- Covers the electronics bay of a round robot and carries its four controls. For service it is lifted 145 mm, over a fixed collar and on round the lamp tower, without taking the tower off.
- Datum: the robot's axis and this cover's lower rim; front is −y, angles from the left side.
- The collar, 222 mm across, rises through the top and ends 43 mm above it. From there up, the lamps and their reflectors are 201 mm across. A soft seal will close the gap.
- Four padded posts on a radius of 240 mm, at 60, 120, 240 and 300°, end 155 mm up and support the top.
- The deck's edge has M3 threads facing outward at 35, 90 and 145°, 6 mm up, radius 260.8 mm.
- Controls for 22.5 mm panel holes: stop (−85, −197), start (0, −147), key (215, −93), brake release (0, 190).
- The stop control may be pressed with 150 N.
- Not wider than the 530 mm cover below.
- Disinfectant and strong UV light from above.
- 300 made each year.

One deep cup covers the bay: 528 mm across at the rim and 158 mm high. Vacuum-formed ABS suits that size at 300 a year; the tool is simple, and the shape needs only 1° of draft and a 7 mm edge radius. The wall is 3 mm, and paint keeps the UV off the plastic.

The top's underside lies at 155 mm, right on the padded posts. One of them stands 37 mm from the stop control, so a 150 N press on the thin top has a support close by. How far the top gives is to be tested.

The opening is 229 mm, 3.5 mm clear of the collar all round. The drum can slide up without scraping, and the gap is narrow enough for an edge seal. Past the collar, the opening has 14 mm all round to the reflectors.

Three 3.4 mm holes near the rim take level screws round the rear. Nothing is screwed from above, where liquid would stand. Four 22.5 mm holes take the controls.

The part in build123d (millimetres):

```python
"""Upper drum."""

import math
from build123d import *

WALL, DRAFT = 3, 1  # vacuum-formed ABS
DRUM_Z = 284
SHOULDER_Z = 442
UPPER_CUP = (264, SHOULDER_Z - DRUM_Z, 7)
COLLAR_HOLE_D = 229
DRUM_FIX_ANGLES = (35, 90, 145)
LINER_T = 2
BUTTON_HOLE_D = 22.5
STOP_AT, START_AT, KEY_AT = (-85, -197), (0, -147), (215, -93)
RELEASE_AT = (0, 190)  # behind the collar, under the hand that pushes the robot
BUTTONS = [STOP_AT, START_AT, KEY_AT, RELEASE_AT]
CLEAR = {3: 3.4, 4: 4.5, 5: 5.5, 6: 6.6, 8: 9, 10: 11}
DECK_T = 6
UPPER_Z = DRUM_Z + 1 + LINER_T
BAY_Z = UPPER_Z + DECK_T


def cup_radius(cup, above):
    """A formed cover's outside radius at a height above its rim."""
    return cup[0] - above * math.tan(math.radians(DRAFT))


def facing(angle, r, z, rise=0):
    """A place whose z points away from the robot's axis."""
    return Rot(0, 0, angle) * Pos(r, 0, z) * Rot(0, 90 - rise, 0)


DRUM_FIXES = [facing(a, cup_radius(UPPER_CUP, BAY_Z - DECK_T / 2 - 1 - DRUM_Z), BAY_Z - DECK_T / 2) for a in DRUM_FIX_ANGLES]


def cup_body(cup, inset=0, below=0):
    """The solid within a formed cover's outside, or within its wall."""
    _, height, edge = cup
    with BuildSketch(Plane.XZ) as half:
        Polygon((0, -below), (cup_radius(cup, -below) - inset, -below), (cup_radius(cup, height - inset) - inset, height - inset), (0, height - inset), align=None)
        fillet(half.vertices().group_by(Axis.Y)[-1].sort_by(Axis.X)[-1], edge - inset)
    with BuildPart() as body:
        revolve(half.sketch, Axis.Z)
    return body.part


def formed(cup):
    with BuildPart() as cover:
        add(cup_body(cup))
        add(cup_body(cup, WALL, 1), mode=Mode.SUBTRACT)
    return cover.part


def holes(d, points):
    with Locations(*points):
        Hole(d / 2)


with BuildPart() as drum:
    add(formed(UPPER_CUP))
    holes(COLLAR_HOLE_D, [(0, 0)])
    holes(BUTTON_HOLE_D, BUTTONS)
    with Locations(*[Pos(0, 0, -DRUM_Z) * place for place in DRUM_FIXES]):
        Hole(CLEAR[3] / 2, 2 * WALL)

result = drum.part
```
